- Holds a signal lamp in front of an overhead beam, pointing forward.
- Datum: the beam's top face (z 0), its middle line (y 0, front negative) and the lamp's station (x 0).
- The beam is 140 mm wide, so its front face is at y −70. Its corners have 8 mm radii, so its top is flat out to y −62. M8 threads are ready in its top at x ±20, y −35.
- Two lagged pipes run along the beam. They reach out to y ±71, with their undersides at z 158.
- Lamp: 50 mm diameter, 165 mm long, 0.26 kg, with an M20 × 1.5 stud 12 mm long and a 6 mm nut. Its axis is at z 128, and its back should stand clear of the beam's front.
- Someone on a ladder may pull the lamp's tip down with 100 N.
- Indoors; one per machine, 12 machines a year.

The lamp is light, so a careless hand sets the strength. A simple angle in 4 mm S235, laser-cut and folded once, is enough.

The foot lies on the beam and takes two M8 screws through 9 mm holes. The upright stands from y −77 to −73, which is 3 mm in front of the beam and 2 mm outside the pipes. It is 158 mm high and 70 mm wide, with 25 mm radii at the top corners.

A 100 N pull at the tip acts about 180 mm beyond the beam's supporting edge. That is 18 N m on a section of 187 mm³, or 96 MPa, against 235 MPa yield.

The lamp's hole is tapped M20, and the nut behind locks the stud. The 4 mm plate and 6 mm nut together use 10 of its 12 mm. Tumbling takes off the sharp edges before painting.

The part in CadQuery (millimetres):

```python
"""Lamp bracket, drawn in the coordinates of the arch that the beam is part of: the brief's datum is at x -265, y 0, z 3327."""

import cadquery as cq

CLEARANCE = {3: 3.4, 4: 4.5, 5: 5.5, 6: 6.6, 8: 9, 10: 11, 12: 13.5, 16: 17.5}

BRACKET_PITCH = 40
TUBE = (80, 140, 4)  # the beam's height, width and wall
CROWN_Z = 3287
ROOF_Z = CROWN_Z + TUBE[0] / 2
LAMP_X = -265
LAMP_Y = -77
LAMP_Z = 3455
LAMP_M = 20
LAMP_BRACKET = (70, 4)

width, t = LAMP_BRACKET
bracket = (
    cq.Workplane("YZ", origin=(LAMP_X, 0, 0))
    .polyline([
        (LAMP_Y, LAMP_Z + 30),
        (LAMP_Y, ROOF_Z),
        (-15, ROOF_Z),
        (-15, ROOF_Z + t),
        (LAMP_Y + t, ROOF_Z + t),
        (LAMP_Y + t, LAMP_Z + 30),
    ])
    .close()
    .extrude(width / 2, both=True)
)

# the bend, outside and inside
bracket = (
    bracket
    .edges("|X").edges(cq.selectors.NearestToPointSelector((LAMP_X, LAMP_Y, ROOF_Z)))
    .fillet(2 * t + 1)
)
bracket = (
    bracket
    .edges("|X").edges(cq.selectors.NearestToPointSelector((LAMP_X, LAMP_Y + t, ROOF_Z + t)))
    .fillet(t + 1)
)

# the rounded top
bracket = bracket.edges("|Y").edges(">Z").fillet(25)

# the bolts to the beam, and the lamp's thread
bracket = (
    bracket
    .copyWorkplane(cq.Workplane("XY", origin=(LAMP_X, -35, ROOF_Z + t)))
    .rarray(BRACKET_PITCH, 1, 2, 1)
    .hole(CLEARANCE[8], t)
    .copyWorkplane(cq.Workplane("XZ", origin=(LAMP_X, LAMP_Y, LAMP_Z)))
    .hole(LAMP_M, t)
)

result = bracket
```
